- Purpose: receives a locating pin each time a robot picks up a tool, about 300 times a day, and fixes the tool's position.
- Datum: the upper face of the aluminium plate that holds it. The plate has a 21 mm counterbore 2.5 deep, then a 16 mm bore to 19 deep, its mouth chamfered 0.7 mm at 45° to clear a fillet under a head. A 15 mm hole continues below for a drift.
- The pin is hardened, 11.975 mm in diameter down to 7.5 below the datum, then tapers to a 5.5 mm tip at 26.5. It may arrive 1 mm off centre.
- Play once fitted: about 0.015 mm.
- Worst load: 16.4 kN sideways, centred about 4.4 mm below the datum.
- Nothing may stand above the datum. Greased, with some dust and splash.
- It must be replaceable. 800 a year.

A hard pin sliding in daily would wear the aluminium, so this is a separate sleeve of 440C, turned, hardened and ground inside and out.

The body is 16.025 mm, a 0.025 press in its bore. Pressing closes the bore by about 0.01, so it is ground to 12.00 and ends with 0.015 play on the pin. A 20.7 mm head, 2.5 thick, sets the depth and finishes flush with the plate.

The 45° mouth opens to 14.4 mm. Against a 5.5 mm tip that catches an error of 4.4 mm, well over the 1 mm asked.

At 18 mm long overall, the bushing spreads the 16.4 kN over some 13 mm of full-diameter seat, on average 77 MPa on the aluminium and more near the top. A lead-in at the lower end starts the press fit square. The wall there is still 1.5 mm, enough for a drift in the 15 mm hole to push on.

The part in CadQuery (millimetres):

```python
"""Alignment bushing."""

import cadquery as cq

ROOT_R = 0.6
LEAD_IN = (0.5, 1.5)
PIN_D = 12
BUSH_TIGHT = 0.025
BUSH_HEAD_D = 20.7
BUSH_MOUTH = 1.2
BUSH_D = 16
BUSH_H = 18
BUSH_HEAD_H = 2.5

bush_r = (BUSH_D + BUSH_TIGHT) / 2

bushing = (
    cq.Workplane("XZ")
    .moveTo(0, -BUSH_H)
    .lineTo(BUSH_D / 2 - LEAD_IN[0], -BUSH_H)
    .lineTo(bush_r, LEAD_IN[1] - BUSH_H)
    .lineTo(bush_r, -BUSH_HEAD_H - ROOT_R)
    .tangentArcPoint((bush_r + ROOT_R, -BUSH_HEAD_H), relative=False)
    .lineTo(BUSH_HEAD_D / 2, -BUSH_HEAD_H)
    .lineTo(BUSH_HEAD_D / 2, 0)
    .lineTo(0, 0)
    .close()
    .revolve(360, (0, 0, 0), (0, 1, 0))
    .faces(">Z")
    .workplane(origin=(0, 0, 0))
    .cskHole(PIN_D, PIN_D + 2 * BUSH_MOUTH, 90)
)

result = bushing
```
